Design the petrol tank for an off-road load carrier. It needs at least 32 litres and must not rust or split when the vehicle is shaken.

Datum is the centre of its floor: x forward, y left, z up. The room runs from x = -210 to 210 and y = -212 to 207, and the deck's underside is at z = 342. A bar hangs to z = 317 between x = 3 and 43. Keep about 10 mm free at the ends for fixings.

The filler is at (-120, 20). A bought spill bowl grips a neck 64 mm across and 26 mm high. The cap's seal fits a 45 mm hole and the cap stands 34 mm above the neck; it must stay below the deck's top at z = 347. The bought pump goes in a 70 mm hole at (40, -70). It hangs 272 mm below the tank's top and stands 30 mm above it.

We build 100 a year.

The pump settles the height. Its head passes under the bar at z = 317, so the tank's top can't be above 287. Its body hangs 272 mm and must clear the inside floor. At 279 mm, with a 4 mm wall, it has 8 mm above and 3 mm below. The cap then ends at 279 + 26 + 34 = 339, under the deck's top.

Most of the room above is for swelling. Petrol swells HDPE by about 2%, which lifts the top by 6 mm. A tank of 284 mm would fit only while new and dry: swollen, it would press the pump's head on the bar, 3 mm too high, and the cap would stand 3 mm above the deck's top. At 279 mm, the pump still has 2 mm above when the tank is swollen, and the cap ends at 345.

In plan the tank is 392 × 352 mm, which leaves 14 mm at each end. Swelling takes 4 mm of that, and the fixings have the other 10; at 396 mm they would have only 8, which is less than they need. I ask the fixings' designer to leave those 4 mm free at each end of the dry tank, and to let any strap round it give by 6 mm in height and 7 mm in width. The tank holds about 34 litres with the pump fitted, which is enough.

I have it rotationally moulded in HDPE: a seamless body that can't rust, from a tool that 100 a year can pay for. The mould parts at half height, so the sides lean in by 1.5° both ways. Edges are rounded to 20 mm and upright corners to about 30, so that the wall doesn't thin there. The neck is moulded on. The 45 and 70 mm holes are cut afterwards, because the push-in seals need clean, round edges.

The model, in CadQuery:

```python
"""Fuel tank."""

import math
import cadquery as cq

FAR = 5000

TANK_SIZE = (392, 352, 279)  # new and dry; petrol swells it by about 2%
TANK_R = 26
TANK_WALL = 4
TANK_NECK = (-120, 20, 64, 26)
TANK_DRAFT = 1.5
FILLER_D = 45
PUMP_AT = (40, -70)
PUMP_D = 70


def outline(z, k):
    """The tank's rounded outline at height z, drawn in by k."""
    l, w, _ = TANK_SIZE
    sketch = cq.Sketch().rect(l - 2 * k, w - 2 * k).vertices().fillet(TANK_R + 6 - k).reset()
    return sketch.moved(cq.Location((0, 0, z)))


def tank_shape(wall):
    """The tank's outside, or its room; it parts at half height."""
    h = TANK_SIZE[2]
    x, y, d, neck = TANK_NECK
    lean = h / 2 * math.tan(math.radians(TANK_DRAFT))

    body = (
        cq.Workplane("XY")
        .placeSketch(outline(wall, wall + lean), outline(h / 2, wall), outline(h - wall, wall + lean))
        .loft(ruled=True)
        .faces("<Z or >Z")
        .edges()
        .fillet(TANK_R - 6 - wall)
    )

    foot = (d / 2 + 2 - wall, h - wall)
    rim = (d / 2 - wall, h + neck - wall)
    root = [(0, h - 20), (d / 2 + 12, h - 20), (d / 2 + 12, h - wall), foot, rim, (0, h + neck - wall)]
    half_section = (
        cq.Sketch()
        .polygon([*root, root[0]])
        .vertices(cq.selectors.NearestToPointSelector((*foot, 0)))
        .fillet(4 + wall)
        .reset()
        .vertices(cq.selectors.NearestToPointSelector((*rim, 0)))
        .fillet(8 - wall)
        .reset()
    )
    turned = cq.Workplane("XZ").placeSketch(half_section).revolve(360, (0, 0, 0), (0, 1, 0))
    return body.union(turned.translate((x, y, 0)))


filler = cq.Workplane("XY", origin=(*TANK_NECK[:2], TANK_SIZE[2])).circle(FILLER_D / 2).extrude(FAR)
pump = cq.Workplane("XY", origin=(*PUMP_AT, TANK_SIZE[2] / 2)).circle(PUMP_D / 2).extrude(FAR)

result = tank_shape(0).cut(tank_shape(TANK_WALL)).cut(filler).cut(pump)
```
